Two levers, facing each other, move a gripper's fingers. Here is one of them, measured from its shaft, a fixed 4 mm hardened pin.

A 3 mm rod pin travels vertically, 13.5 mm to one side of the shaft, 3.62 mm up and down from level. The lever must follow it. The opposite lever takes hold of the same pin, and both work in one slot 5.2 mm wide.

Below, the lever drives a finger that slides horizontally 3.5 mm either way. The finger has a round pocket, 4.8 mm across, with its mouth 11 mm and its floor 15.8 mm below the shaft.

If one finger jams, its lever alone takes 220 N from the rod and gives up to 244 N at the pocket. Lost motion shows directly at the jaws. It runs 120 cycles a minute, dry. We need 3,000 a year, preferably all one part.

Equal arms of 13.5 mm turn the rod's travel into the finger's 7 mm with a 15° swing each way. To make both levers one part, the fork is only 2.4 mm thick and lies on one side of the 5 mm lever. Turn a second lever round and the two forks pass each other with 0.2 mm between them.

The pin changes its distance from the shaft as the lever swings, so the fork is an open slot, 3.04 mm wide, with a lead-in for assembly.

The tip is a ball of 4.77 mm, which can tilt in the round pocket with 0.03 mm of play. A 3.2 mm neck behind it clears the pocket's rim. The fork's thin prongs are weakest: 228 N × 1.48 mm / 0.96 mm³ gives about 350 MPa.

That stress and the rubbing faces call for 420 stainless: milled and turned soft, hardened, then ground in bore and fork and over ball and neck.

CAD program (CadQuery, mm):

```python
"""Lever."""

from math import cos, radians, sin, sqrt
import cadquery as cq

EDGE = 0.3
LEAD_IN = 0.5
CLOSE_PLAY = 0.03
ARM = 13.5
SHAFT_D = 4
LEVER_T, HUB_R, LEVER_BORE = 5, 4, SHAFT_D + 0.04
FORK_T, FORK_FROM, FORK_L, FORK_HALF = 2.4, 9.5, 15.2, 2.9
FORK_SLOT = 3.04
FORK_ROOT = ARM - 0.3
TIP_POCKET_D = 4.8
TIP_D, TIP_END = TIP_POCKET_D - CLOSE_PLAY, ARM + 1.8  # a ball with its end faced off
NECK_D, NECK_R, NECK_FLARE, SHANK_HALF, LEVER_FILLET = 3.2, 1.5, 35, 2.8, 1.6


def profile(corners):
    """A closed sketch through corners (x, y) or (x, y, radius)."""
    points = [c[:2] for c in corners]
    sketch = cq.Sketch().polygon(points + points[:1])
    for c in corners:
        if len(c) > 2:
            corner = cq.selectors.NearestToPointSelector((c[0], c[1], 0))
            sketch = sketch.vertices(corner).fillet(c[2]).reset()
    return sketch


def lever_outline():
    """The crank at mid stroke: shaft at the origin, fork toward -x, tip toward -y."""
    return profile([(-FORK_L, FORK_HALF, EDGE), (-FORK_L, -FORK_HALF, EDGE), (-SHANK_HALF, -FORK_HALF, LEVER_FILLET), (-SHANK_HALF, -TIP_END), (SHANK_HALF, -TIP_END),
                    (HUB_R, -0.5, HUB_R), (HUB_R, HUB_R, HUB_R), (-HUB_R, HUB_R, HUB_R)])


def tip_cutter():
    """The ring turned away around a lever's tip, from its end: ball, neck, and the cone that runs out of the shank."""
    ball, ball_r, neck_x = cq.Vector(0, -ARM), TIP_D / 2, NECK_D / 2 + NECK_R
    neck = ball + cq.Vector(neck_x, sqrt((ball_r + NECK_R) ** 2 - neck_x ** 2))
    end, blend = cq.Vector(sqrt(ball_r ** 2 - (TIP_END - ARM) ** 2), -TIP_END), ball + (neck - ball).normalized() * ball_r
    flare = cq.Vector(sin(radians(NECK_FLARE)), cos(radians(NECK_FLARE)))
    foot = neck + cq.Vector(-flare.y, flare.x) * NECK_R
    rim = foot + flare * LEVER_T
    return (
        cq.Workplane("XY")
        .moveTo(end.x, end.y)
        .threePointArc(ball + cq.Vector(ball_r, 0), blend)
        .threePointArc(neck - cq.Vector(NECK_R, 0), foot)
        .lineTo(rim.x, rim.y)
        .lineTo(rim.x, -TIP_END)
        .close()
        .revolve(360, (0, 0, 0), (0, 1, 0))
    )


fork_relief = cq.Workplane("XY").box(ARM, ARM, LEVER_T, centered=(False, True, False)).translate((-FORK_FROM - ARM, 0, FORK_T - LEVER_T / 2))

lever = (
    cq.Workplane("XY", origin=(0, 0, -LEVER_T / 2))
    .placeSketch(lever_outline())
    .extrude(LEVER_T)
    .cut(tip_cutter())
    .moveTo(-FORK_ROOT - HUB_R, 0)
    .slot2D(2 * HUB_R + FORK_SLOT, FORK_SLOT)
    .cutThruAll()
    .moveTo(-FORK_L, 0)
    .polygon(4, FORK_SLOT + 2 * LEAD_IN)  # lead-in for the rod pin
    .cutThruAll()
    .moveTo(0, 0)
    .circle(LEVER_BORE / 2)
    .cutThruAll()
    .cut(fork_relief)
    .edges("%CIRCLE")
    .filter(lambda e: abs(e.radius() - LEVER_BORE / 2) < 0.001)
    .chamfer(EDGE)
)

result = lever
```
